The drone's compass must sit outside the body, because the power wiring inside carries up to 100 A. Design its housing.

It goes on a flat aluminium side wall. From the middle of a 22 mm port in that wall, the M3 threaded holes are at 31 mm to each side, 8 mm above and 16 mm below. The wall is flat for 60 mm to each side, 14 mm up and 25 mm down.

The compass is a board of 14 x 22 mm, 1.6 mm thick, with two holes 16 mm apart along its length for 2.2 mm thread-forming screws. Its sensor stands 2 mm proud on the side toward the aircraft, and must be at least 30 mm from the wall. Its thin lead runs back through the port.

Nothing magnetic near it, please. Rain, dust, sun, and the odd knock. 200 a year.

The housing must not disturb the compass, and at 200 a year a mould would be hard to pay back. I print it in PA12 and paint it against the sun.

It is a closed cup, 54 x 32 mm and 44 mm long, with 1.8 mm walls. The only opening faces the aircraft's wall, so rain has just one joint to get through, and that is bedded in sealant. The far edges are rounded to 8 mm, so knocks glance off.

Two 5 mm posts grow inward from the end wall, 16 mm apart, with 1.7 mm pilots for the screws. These sit right beside the sensor, and common thread-forming screws are of hardened steel, which is magnetic. So they must be of A4 stainless steel, and so must the four in the flange. The board seats on the posts 35 mm from the aircraft's wall, which leaves the sensor's near face at 31.4 mm. It goes in through the open back before the pod is mounted.

A 2 mm flange of 76 x 35 mm carries the four 3.2 mm holes. They lie outside the cup, where a driver reaches them.

CAD program (CadQuery, mm):

```python
"""Compass pod."""

import cadquery as cq

CLEAR_M3 = 3.2
PILOT_22 = 1.7
PORT_SCREW_Y, PORT_SCREW_Z = 31, (-16, 8)
PLATE_W, PLATE_H, PLATE_DROP, PLATE_T = 76, 35, 4, 2
BOOM_WALL = 1.8
COMPASS_L, COMPASS_W, COMPASS_H, COMPASS_DROP, COMPASS_EDGE_R = 44, 54, 32, 5, 8
COMPASS_SCREW_Y = 8


def rounded(width, length, radius, at=(0, 0)):
    outline = cq.Sketch().rect(width, length).vertices().fillet(radius)
    return cq.Workplane("YZ", origin=(0, *at)).placeSketch(outline)


def pegs(places, d, height, x=0):
    """Round bosses or plain holes that rise from their places."""
    return cq.Workplane("YZ", origin=(x, 0, 0)).pushPoints(places).circle(d / 2).extrude(height)


PORT_SCREWS = [(side * PORT_SCREW_Y, z) for side in (1, -1) for z in PORT_SCREW_Z]
COMPASS_SCREWS = [(COMPASS_SCREW_Y, -COMPASS_DROP), (-COMPASS_SCREW_Y, -COMPASS_DROP)]


def port_flange():
    """The flange's outline, on the aircraft's wall."""
    return rounded(PLATE_W, PLATE_H, 4, (0, -PLATE_DROP))


def shell(wall):
    return (
        rounded(COMPASS_W - 2 * wall, COMPASS_H - 2 * wall, COMPASS_EDGE_R + 1 - wall, (0, -COMPASS_DROP))
        .extrude(COMPASS_L - wall)
        .faces(">X")
        .edges()
        .fillet(COMPASS_EDGE_R - wall)
    )


COMPASS_SEAT = COMPASS_L - 9

pod = (
    shell(0)
    .union(port_flange().extrude(PLATE_T))
    .cut(shell(BOOM_WALL))
    .union(pegs(COMPASS_SCREWS, 5, COMPASS_L - COMPASS_SEAT - 1, COMPASS_SEAT))
    .cut(pegs(COMPASS_SCREWS, PILOT_22, 6.5, COMPASS_SEAT))
    .cut(pegs(PORT_SCREWS, CLEAR_M3, PLATE_T))
)

result = pod
```
